This is the middle of a reaction wheel's airtight case, four a year: it carries the lower bearings and the stator, and parts drive board from flywheel. Heights start at the base's underside. The base, 220 across, meets it at 4 and brings a sealed 199.9 spigot up to 11, with a 184 board on it. The cover, 220 with a 196 bore, sits at 40 and needs a seal. Two bearings 22 x 6 stack from 47. The 40 mm stator spans 66 to 74, its coils 3.6 lower, with a lead to the board. The 1.6 kg rotor's rim turns above 51. On radius 105 stand four M4 through bolts from 45 degrees, four M4 cover screws from 15, and four M3 base screws from 75. An M20 sealed socket sits at height 25, 90 degrees. Launch brings 10 g.

Bearing seat, stator seat and the joints to base and cover must share one axis, so I turn the piece from 6061-T6 and keep them all in one part. The outer wall is 10 mm thick, just enough to hold the three sets of screws on radius 105. The dividing wall is 4 mm, its top at 48, which leaves 3 mm under the spinning rim. It carries no air pressure, since the 8 mm hole for the stator's lead joins the two rooms. A boss 48 across rises from it: a 22.02 seat gives the bearings room for retaining compound, a 3 mm shoulder stops them, and above lies a wider space for the coils, then the 40.05 stator seat. The cover slides over a 195.9 spigot with an O-ring groove 2.7 wide and 1.55 deep. The socket's seal needs a flat, so a 28 mm seat is milled into the round side.

The part in build123d (millimetres):

```python
"""Wheel housing. The board's room, the dividing wall, and the boss with the lower bearings and the stator."""

import math
from build123d import *

CLEAR = {2.5: 2.9, 3: 3.4, 4: 4.5, 5: 5.5, 6: 6.6}  # clearance holes, by thread
WHEEL_D = 220
WHEEL_BOLT_R = 105
WHEEL_BASE = 4
WHEEL_BORE = 200
WHEEL_DECK = 40
WHEEL_PORT_Z = 25
WHEEL_ROOF = 48
WHEEL_COVER_BORE = 196
WHEEL_WAY_R = 34
BEARING_W = 6
BEARING_SEAT = 22.02
LOWER_BEARING = 47
STATOR_Z = 66
WHEEL_BOSS = 48
STATOR_D = 40
STATOR_STACK = 8
CORD_GROOVE = (2.7, 1.55)
SOCKET_D = 20
SOCKET_TAIL = 12


def polar(radius, angle):
    return radius * math.cos(math.radians(angle)), radius * math.sin(math.radians(angle))


def circle_of(radius, count, start=0):
    return [polar(radius, start + 360 * k / count) for k in range(count)]


def path(corners, close=False):
    """A line through the corners; a third number rounds that corner."""
    radii = [c[2] if len(c) > 2 else 0 for c in (corners if close else corners[1:-1])]
    with BuildLine() as line:
        FilletPolyline(*[c[:2] for c in corners], radius=radii, close=close)
    return Wire(line.edges())


def outline(corners):
    with BuildSketch() as sketch:
        add(Face(path(corners, close=True)))
    return sketch.sketch


def section(corners):
    """Half the section of a turned piece, from (radius, height) corners; a third number chamfers that corner."""
    points = []
    for k, corner in enumerate(corners):
        here = Vector(corner[:2])
        near = [Vector(corners[j % len(corners)][:2]) for j in (k - 1, k + 1)]
        points += [here + (n - here).normalized() * corner[2] for n in near] if len(corner) > 2 else [here]
    return Plane.XZ * outline([(p.X, p.Y) for p in points])


def circles(spots, d, plane=Plane.XY):
    with BuildSketch(plane) as sketch:
        with Locations(*spots):
            Circle(d / 2)
    return sketch.sketch


def drill(spots, d, plane, depth):
    """Holes from a plane down into the piece that is being built."""
    extrude(circles(spots, d, plane), amount=depth, dir=-plane.z_dir, mode=Mode.SUBTRACT)


def level(z):
    return Plane.XY.offset(z)


def side(angle, reach, z=0):
    """An upright plane that looks outward at an angle; its y is the height."""
    return Plane((*polar(reach, angle), z), x_dir=(*polar(1, angle + 90), 0), z_dir=(*polar(1, angle), 0))


WHEEL_MOUNT_BOLTS = circle_of(WHEEL_BOLT_R, 4, 45)
WHEEL_COVER_BOLTS = circle_of(WHEEL_BOLT_R, 4, 15)
WHEEL_BASE_BOLTS = circle_of(WHEEL_BOLT_R, 4, 75)
WHEEL_PORT = side(90, WHEEL_D / 2 - 2, WHEEL_PORT_Z)
WHEEL_WAY = polar(WHEEL_WAY_R, 180)
CORD_Z = (WHEEL_BASE + 3.5, WHEEL_DECK + 4)


def cord_groove(radius, z):
    wide, deep = CORD_GROOVE
    return [(radius, z - wide / 2), (radius - deep, z - wide / 2), (radius - deep, z + wide / 2), (radius, z + wide / 2)]


outer, room, pilot, boss = WHEEL_D / 2, WHEEL_BORE / 2, (WHEEL_COVER_BORE - 0.1) / 2, WHEEL_BOSS / 2
seat, coils, stator, top = BEARING_SEAT / 2, STATOR_D / 2 - 1, (STATOR_D + 0.05) / 2, STATOR_Z + STATOR_STACK
with BuildPart() as housing:
    revolve(section([(room, WHEEL_BASE, 0.8), (outer, WHEEL_BASE), (outer, WHEEL_DECK), (pilot, WHEEL_DECK), *cord_groove(pilot, CORD_Z[1]), (pilot, WHEEL_ROOF, 0.8), (boss, WHEEL_ROOF), (boss, top, 0.5), (stator, top, 0.5), (stator, STATOR_Z), (coils, STATOR_Z), (coils, LOWER_BEARING + 2 * BEARING_W + 1), (seat, LOWER_BEARING + 2 * BEARING_W + 1, 0.5), (seat, LOWER_BEARING), (seat - 1.5, LOWER_BEARING), (seat - 1.5, WHEEL_ROOF - 4), (room - 8, WHEEL_ROOF - 4), (room - 8, WHEEL_DECK - 3), (room, WHEEL_DECK - 3)]), Axis.Z)
    drill(WHEEL_MOUNT_BOLTS, CLEAR[4], level(WHEEL_DECK), WHEEL_DECK)
    drill(WHEEL_COVER_BOLTS, 4, level(WHEEL_DECK), 10)
    drill(WHEEL_BASE_BOLTS, 3, level(WHEEL_BASE + 8), 8)
    drill([WHEEL_WAY], 8, level(WHEEL_ROOF), 5)
    drill([(0, 0)], SOCKET_D + 8, WHEEL_PORT.offset(3), 3)
    drill([(0, 0)], SOCKET_D, WHEEL_PORT, SOCKET_TAIL)

result = housing.part
```
